Lid of a pool robot's watertight battery housing. It also carries the switch knob, charging socket and status lamps. Datum: centre, z up.

- Housing: face at z 175.5, 128 square, mouth 100 square; fixings at (±60, 0), (±60, ±42.5), (±24, ±60); 3 mm dowel at (54.5, 54.5). A 2.5 mm O-ring lies in a groove in the face, on a 107 mm square.
- Battery to z 175.5, with 5 mm foam pads on it to be squeezed.
- Hood above: underside z 182.3, top 184.5, round hole 54.4 with a 4.5 slot toward -y.
- Knob: turns on a 31 mm post, rim at z 186, radius 24; a 136° slot in the rim must give 120° of travel. A 4 x 5 ball plunger holds it, at radius 23 toward -x, nose at z 185.7.
- Lens on top at z 207.5. The lamp board, 24.8 across, lies at z 192 with screws at y ±8.3; its light must show.
- Socket: 8 mm shank, 8 x 1.5 O-ring, M8 x 1 nut, 10 mm across flats.
- 0.2 bar outside; self-extinguishing.
- 60,000 a year.

The lamps must shine through a closed wall, so the lid is clear polycarbonate, in a V0 grade for the battery's sake. One moulding makes plate and turret, and inside the seal only the charging socket goes through it.

The flange is 3.5 mm thick. Inside it the roof rises to z 182 with a 3 mm wall. That leaves 3.5 mm over the battery, so the foam pads are squeezed by 30%. A shallow pilot fits the housing's mouth with 0.2 mm a side.

The turret is 31 mm across and serves as the knob's bearing. A lug 16° wide stands in the knob's 136° slot and leaves the 120° of travel. A post on the opposite side grips the ball plunger.

At the socket, a counterbore of 10.4 mm leaves 1.2 mm for the 1.5 mm O-ring, a squeeze of 20%. The two bosses for the lamp board also keep the socket's nut from turning. A raised ring and a 4 mm key centre the unit in the hood, one way round.

CAD program (CadQuery, mm):

```python
"""Housing lid."""

import math
import cadquery as cq

WALL = 2.5
DRAFT = 1  # degrees
LEAST_DRAFT = 0.6  # on screw bosses, and in their holes
SMALL, MEDIUM, LARGE = 2.9, 3.5, 4.2  # thread-forming screws
PILOT = {SMALL: 2.3, MEDIUM: 2.8, LARGE: 3.4}
CLEAR = {SMALL: 3.2, MEDIUM: 3.9, LARGE: 4.6}
BOSS = {SMALL: 6, MEDIUM: 7, LARGE: 8.4}
KEY_W = 4
DIAL_SPIGOT = 26.2
HOOD_WALL = 2.2
TOWER_Z = 184.5
TUB_HALF = 53
TUB_WALL = 3
TUB_Z = (80, 175.5)
TUB_R = 11
FLANGE_HALF = 64
LID_T = 3.5
LID_SCREW_R = 60
LID_DOWEL = (54.5, 54.5)
LID_SCREWS = [(a * LID_SCREW_R, y) for a in (-1, 1) for y in (-42.5, 0, 42.5)] + [(x, b * LID_SCREW_R) for b in (-1, 1) for x in (-24, 24)]
LID_Z, TURRET_R, TURRET_Z, TURRET_STEP_Z = 182, 15.5, 207.5, 190
SOCKET_NECK = (8, 10)
SOCKET_RING = (8, 1.5)
SOCKET_SEAT = 4
KNOB_R = 24
KNOB_Z = (186, 210)
DETENT = (4, 5)
DETENT_R = 23
DETENT_ANGLE = 180
DETENT_Z = 185.7
LAMP_BOARD_Z = 192
LAMP_SCREW_Y = 8.3
BOARD_T = 1.6


def level(x=0, y=0, z=0):
    return cq.Workplane("XY", origin=(x, y, z))


def polar(r, degrees):
    return r * math.cos(math.radians(degrees)), r * math.sin(math.radians(degrees))


def slope(degrees):
    return math.tan(math.radians(degrees))


def block(z, w, h, r, draft=DRAFT):
    """A drafted square block with round corners."""
    return (
        cq.Workplane("XY")
        .sketch().rect(w, w).vertices().fillet(r).finalize()
        .extrude(h, taper=draft)
        .translate((0, 0, z))
    )


def post(x, y, z, d, h, draft):
    """A drafted round post; a negative draft widens it upwards."""
    return cq.Workplane(obj=cq.Solid.makeCone(d / 2, d / 2 - h * slope(draft), h, cq.Vector(x, y, z), cq.Vector(0, 0, 1)))


def turned(points):
    return cq.Workplane("XZ").polyline(points).close().revolve(360, (0, 0, 0), (0, 1, 0))


def pilot(screw, depth):
    """The cored hole of a thread-forming screw, with its lead-in."""
    r = PILOT[screw] / 2 + 0.05
    return turned([(0, 0), (r + 0.35, 0), (r, 0.4), (r - depth * slope(LEAST_DRAFT), depth), (0, depth)])


def sector(r0, r1, a0, a1, z):
    middle = (a0 + a1) / 2
    return (
        level(z=z)
        .moveTo(*polar(r0, a0))
        .lineTo(*polar(r1, a0))
        .threePointArc(polar(r1, middle), polar(r1, a1))
        .lineTo(*polar(r0, a1))
        .threePointArc(polar(r0, middle), polar(r0, a0))
        .close()
    )


LUG_HALF = 8
SOCKET_GLAND = (SOCKET_RING[0] + 1.6 * SOCKET_RING[1], 2)  # squeezes its O-ring by a fifth

rim, inside = TUB_Z[1], TUB_HALF - TUB_WALL

# The rim that housing and lid share; the screws stand in it, 48 apart at most.
spread = LID_T * slope(DRAFT)
lid = block(rim, 2 * (FLANGE_HALF + spread), LID_T, TUB_R + FLANGE_HALF - TUB_HALF + spread)
lid = lid.union(block(rim + 1, 2 * inside + 1.6, LID_Z - rim - 1, TUB_R - 1, 3))
lid = lid.union(block(rim, 2 * inside - 0.4, 2, TUB_R - TUB_WALL, 6).mirror("XY", (0, 0, rim)))  # pilot
lid = lid.union(turned([
    (0, LID_Z - 1),
    (TURRET_R + 3.6, LID_Z - 1),
    (TURRET_R + 3.4, TURRET_STEP_Z),
    (TURRET_R, TURRET_STEP_Z),
    (TURRET_R - 0.2, TURRET_Z - 0.5),
    (TURRET_R - 0.7, TURRET_Z),
    (0, TURRET_Z),
]))
lid = lid.union(level(z=LID_Z).circle(DIAL_SPIGOT + 0.8).circle(DIAL_SPIGOT - 1.2).extrude(TOWER_Z - LID_Z))  # locates the unit in the hood

key_h = TOWER_Z - LID_Z
key_less = 2 * key_h * slope(DRAFT)
lid = lid.union(
    level(0, -DIAL_SPIGOT - 1.5, LID_Z)
    .rect(KEY_W, 4)
    .workplane(offset=key_h)
    .rect(KEY_W - key_less, 4 - key_less)
    .loft(ruled=True)
)  # and lets it in one way only

lid = lid.union(post(*polar(DETENT_R - 0.6, DETENT_ANGLE), LID_Z, DETENT[0] + 4.4, DETENT_Z - 1 - LID_Z, 3))
lid = lid.union(level(z=LID_Z).rarray(84, 84, 2, 2).circle(2.5).extrude(TOWER_Z - HOOD_WALL - LID_Z))

lug_root = sector(KNOB_R - 2.4, KNOB_R + 0.2, -LUG_HALF - 0.4, LUG_HALF + 0.4, LID_Z)
lug = sector(KNOB_R - 2.2, KNOB_R, -LUG_HALF, LUG_HALF, KNOB_Z[0])
lid = lid.union(cq.Workplane(obj=cq.Solid.makeLoft([lug_root.val(), lug.val()], True)))
lid = lid.union(lug.extrude(2.5))  # the knob stops on this

lid = lid.cut(block(rim - 2, 2 * inside - 4, LID_Z - TUB_WALL - rim + 2, TUB_R - 5, 2))
lid = lid.cut(turned([
    (0, rim),
    (TURRET_R + 0.6, rim),
    (TURRET_R + 0.3, TURRET_STEP_Z - WALL),
    (TURRET_R - 2.5, TURRET_STEP_Z - WALL),
    (TURRET_R - 2.8, TURRET_Z - WALL),
    (0, TURRET_Z - WALL),
]))

tip_z = LAMP_BOARD_Z + BOARD_T
for y in (-LAMP_SCREW_Y, LAMP_SCREW_Y):
    lid = lid.union(post(0, y, tip_z, BOSS[SMALL], TURRET_Z - tip_z - 1, -LEAST_DRAFT))  # they also keep the socket's nut from turning
    lid = lid.cut(pilot(SMALL, 10.4).translate((0, y, tip_z)))

lid = lid.union(post(0, 0, TURRET_Z - SOCKET_SEAT, SOCKET_GLAND[0] + 3.6, SOCKET_SEAT - 1, -DRAFT))
lid = lid.cut(level(z=TURRET_Z).circle((SOCKET_NECK[0] + 0.1) / 2).extrude(-SOCKET_SEAT))
lid = lid.cut(level(z=TURRET_Z).circle(SOCKET_GLAND[0] / 2).extrude(-SOCKET_GLAND[1]))
lid = lid.cut(level(*polar(DETENT_R, DETENT_ANGLE), DETENT_Z).circle((DETENT[0] - 0.06) / 2).extrude(-DETENT[1] - 0.1))
lid = lid.cut(level(*LID_DOWEL, rim).circle(3.4 / 2).extrude(5))
lid = lid.cut(level(z=rim).pushPoints(LID_SCREWS).circle(CLEAR[MEDIUM] / 2).extrude(5))

result = lid
```
